An electromagnet that stands still must push a plate that spins. A ring between them passes the push on and takes the rubbing.

With zero at the plate's face and plus toward the magnet:
- The plate is steel, has a 60 mm hole and turns at up to 1,280 rpm. It moves 3 mm toward minus. Contact force can reach 85 N or more, with the magnet at 12 V and 20 °C.
- A stainless guide tube, 58 mm across, runs through the ring from -3.3 to 15.5.
- The magnet's moving iron is a ring with a 61.54 mm bore, from 8.6 to 15.5. It must be fixed to this part and push it squarely.
- Between plate and iron the part passes a 65 mm hole in the magnet's steel wall.

No flux should leak through the part into the tube or plate. Gear oil, -40 to 120 °C. 60,000 are needed each year.

The ring rubs on steel at about 4 m/s and must not carry flux. Bronze does both jobs, and sintering forms the small stepped shape with little waste at 60,000 a year. Bore and outside are sized afterwards.

The front is 63 mm across, 1 mm clear of the magnet's wall. At 8.6 mm it steps down to 61.6 mm, which is a press fit in the moving iron. The iron pushes on the 0.7 mm step, so the press fit doesn't carry the push.

The front face touches the plate from its 60 mm hole out to a small chamfer, about 220 mm². At 85 N that is 0.39 MPa. At 4 m/s this makes 1.6 MPa·m/s, against the 1.8 or so commonly allowed for sintered bronze. But with the engine running the magnet gets about 14 V, which makes at least 116 N and 2.1 MPa·m/s: too much at top speed. The magnet's controller must therefore keep it off above 400 rpm, where the face can take about 300 N.

The bore is made 58.18 mm, 0.09 mm a side over the guide tube. That is more than the slide needs, because the iron's grip closes the thin ring a little.

The part in CadQuery (millimetres):

```python
"""Slide ring."""

import cadquery as cq

TIGHT, PLAY = 0.015, 0.04  # a side: press fits and running fits
DOG_H = 2
DOG_GAP = 1
STROKE = DOG_H + DOG_GAP
PLATE_BACK = 56.5
PLATE_T = 1.5
PLATE_FRONT = PLATE_BACK + PLATE_T
COIL_FRONT = 61.5
COIL_BACK = 73.5
COIL_WALL = 2.5
COIL_FLOOR, FLOAT = COIL_FRONT + COIL_WALL, 0.3  # the magnet floats so far each way along the axis
GUIDE_R = 29
SLIDE_SEAT = 30.8
SLIDE_R = 31.5
POCKET_FLOOR = COIL_FLOOR - 1
PLUNGER_FRONT, PLUNGER_BACK = POCKET_FLOOR + STROKE + 2 * FLOAT, COIL_BACK  # the plate ends its stroke before the plunger, the magnet's moving iron, reaches its stop

SLIDE_BORE = GUIDE_R + 1.5 * PLAY + 2 * TIGHT  # as made: the plunger's grip closes the thin ring by its interference
SLIDE_STEP, SLIDE_L = PLUNGER_FRONT - PLATE_FRONT, PLUNGER_BACK - PLATE_FRONT  # the plunger pushes on the step
SLIDE_SKIN = [(SLIDE_R - 0.35, 0), (SLIDE_R, 1), (SLIDE_R, SLIDE_STEP), (SLIDE_SEAT, SLIDE_STEP), (SLIDE_SEAT, SLIDE_L - 1), (SLIDE_SEAT - 0.2, SLIDE_L)]
corners = [(SLIDE_BORE, 0), *SLIDE_SKIN, (SLIDE_BORE, SLIDE_L)]

result = cq.Workplane("XZ").polyline(corners).close().revolve(360, (0, 0, 0), (0, 1, 0))
```
